The weaving drive of a pipe-welding head swings its torch ±10° through this arm. Torque peaks at 7 N m; spatter and rain reach it.

Datum: the drive shaft's axis where it leaves the cover. The shaft is 12 mm, with a 4 x 4 x 12 key on top. The arm may sit from 2 to 17 mm in front of the cover; a 15 mm washer and an M5 screw then hold it. Two 4 mm stop pins stand 5 mm out of the cover, 17.5 mm to each side of the shaft axis and 10.5 mm below it. The arm must clear them at ±10° and meet them just beyond.

The torch stands upright, its axis 57 mm in front of the cover. It may be gripped on a 26 mm barrel from 5 to 21.5 mm below the shaft axis, between two collars. A separate clamp half closes from the front. It hinges on a 4 mm pin 21 mm to the right of the torch and is drawn shut by an M6 lever screw 21 mm to the left, 13 mm below the shaft axis. Its hinge tongue is 5.7 mm thick, at the same height. Yearly need: 300.

One rigid piece should run from key to torch, because play there shows in the weave. Milled 6061 keeps the swinging mass low.

The hub is 15 mm thick and 26 mm wide. At 10° its flank clears the stop pin by 0.4 mm, and at 11.7° it meets it, so a wider hub would cut into the weave. At 7 N m the key pushes with 1.17 kN on about 12 mm² of its straight flank. That is 97 MPa, which 6061-T6 bears.

The clamp half is 16 mm high, so it fits between the torch's collars. Its face stops 0.75 mm short of the torch's centre line and leaves room to draw the halves together. On the right a 6 mm fork takes the hinge tongue, and its 3.98 mm hole grips the pin. On the left a lug is tapped M6 right through.

The neck would foul the shaft's 15 mm washer, so its top is lowered by 3 mm for 12 mm in front of the hub, which clears the washer by 0.5 mm. The 26 x 13 mm left there twist at only about 6 MPa.

The part in FreeCAD (millimetres):

```python
"""Torch arm."""

import math

import FreeCAD as App
import Part
from FreeCAD import Vector

HUB_END = 22
SHAFT_BEARING_W = 10
BEARING_GAP = 12
BEARINGS_END = HUB_END + 2 * SHAFT_BEARING_W + BEARING_GAP
COVER_END = BEARINGS_END + 6
LOAD_AT, LOAD_END = COVER_END + 2, COVER_END + 17
KEY = 4
KEYWAY_TO = 7.8
SHAFT_D = 12
TORCH_Y = -57
CLAMP_D = 26
CLAMP_Z = (-21, -5)
KNUCKLE_X, KNUCKLE_R, FORK_Z, PINCH_X = 21, 4.5, (-16, -10), -21
PINCH_Z = sum(CLAMP_Z) / 2
PRESS = 0.02


def outline(points):
    """A face in XY through the points; a third number rounds that corner."""
    corners = [Vector(point[0], point[1], 0) for point in points]
    bends = []
    for i, point in enumerate(points):
        corner = corners[i]
        if len(point) < 3:
            bends.append([corner])
            continue
        radius = point[2]
        back = (corners[i - 1] - corner).normalize()
        ahead = (corners[(i + 1) % len(corners)] - corner).normalize()
        half = back.getAngle(ahead) / 2
        reach = radius / math.tan(half)
        middle = corner + (back + ahead).normalize() * (radius / math.sin(half) - radius)
        bends.append([corner + back * reach, middle, corner + ahead * reach])
    edges = []
    for i, bend in enumerate(bends):
        edges.append(Part.LineSegment(bends[i - 1][-1], bend[0]).toShape())
        if len(bend) == 3:
            edges.append(Part.Arc(*bend).toShape())
    return Part.Face(Part.Wire(edges))


def block(x, y, z):
    return Part.makeBox(x[1] - x[0], y[1] - y[0], z[1] - z[0], Vector(x[0], y[0], z[0]))


CLAMP_GAP = 1.5


def knuckle(face, side):
    """The hinge eye of one half of the torch clamp, from its split face over to the other half."""
    tip = TORCH_Y + side * KNUCKLE_R
    return [(KNUCKLE_X - 5.5, face, 2.2), (KNUCKLE_X - 3, tip, 3), (KNUCKLE_X + KNUCKLE_R, tip, 4.4)]


hub, r, face = (COVER_END - LOAD_END, COVER_END - LOAD_AT), 13, TORCH_Y + CLAMP_GAP / 2
hub = (-hub[1] - LOAD_END + COVER_END - 2, hub[1]) if False else hub
hub_length = hub[1] - hub[0]
clamp_height = CLAMP_Z[1] - CLAMP_Z[0]

hub_face = outline([(-r, CLAMP_Z[0]), (r, CLAMP_Z[0]), (r, r, 8), (-r, r, 8)])
hub_face.rotate(Vector(0, 0, 0), Vector(1, 0, 0), 90)
hub_face.translate(Vector(0, hub[1], 0))
part = hub_face.extrude(Vector(0, -hub_length, 0))

arm_face = outline([
    (PINCH_X - 6, face),
    *knuckle(face, -1),
    (KNUCKLE_X + KNUCKLE_R, TORCH_Y + 10, 4),
    (r, TORCH_Y + 22, 8),
    (r, hub[0]),
    (-r, hub[0]),
    (-r, TORCH_Y + 11, 4.5),
    (PINCH_X - 6, TORCH_Y + 11, 1),
])
arm_face.translate(Vector(0, 0, CLAMP_Z[0]))
part = part.fuse(arm_face.extrude(Vector(0, 0, clamp_height))).removeSplitter()

part = part.cut(block((-r, r), (hub[0] - 12, hub[0]), (CLAMP_Z[1] - 3, CLAMP_Z[1])))
part = part.cut(Part.makeCylinder(CLAMP_D / 2, clamp_height, Vector(0, TORCH_Y, CLAMP_Z[0])))
part = part.cut(block((8, 30), (TORCH_Y - 10, TORCH_Y + 5.5), FORK_Z))
part = part.cut(Part.makeCylinder((4 - PRESS) / 2, clamp_height, Vector(KNUCKLE_X, TORCH_Y, CLAMP_Z[0])))
part = part.cut(Part.makeCylinder(SHAFT_D / 2, hub_length, Vector(0, hub[0], 0), Vector(0, 1, 0)))
part = part.cut(Part.makeCone(SHAFT_D / 2 + 0.3, SHAFT_D / 2, 0.3, Vector(0, hub[1], 0), Vector(0, -1, 0)))
part = part.cut(block((-KEY / 2, KEY / 2), hub, (0, KEYWAY_TO)))
part = part.cut(Part.makeCylinder(3, 12, Vector(PINCH_X, TORCH_Y, PINCH_Z), Vector(0, 1, 0)))

result = part.removeSplitter()
Part.show(result)
```
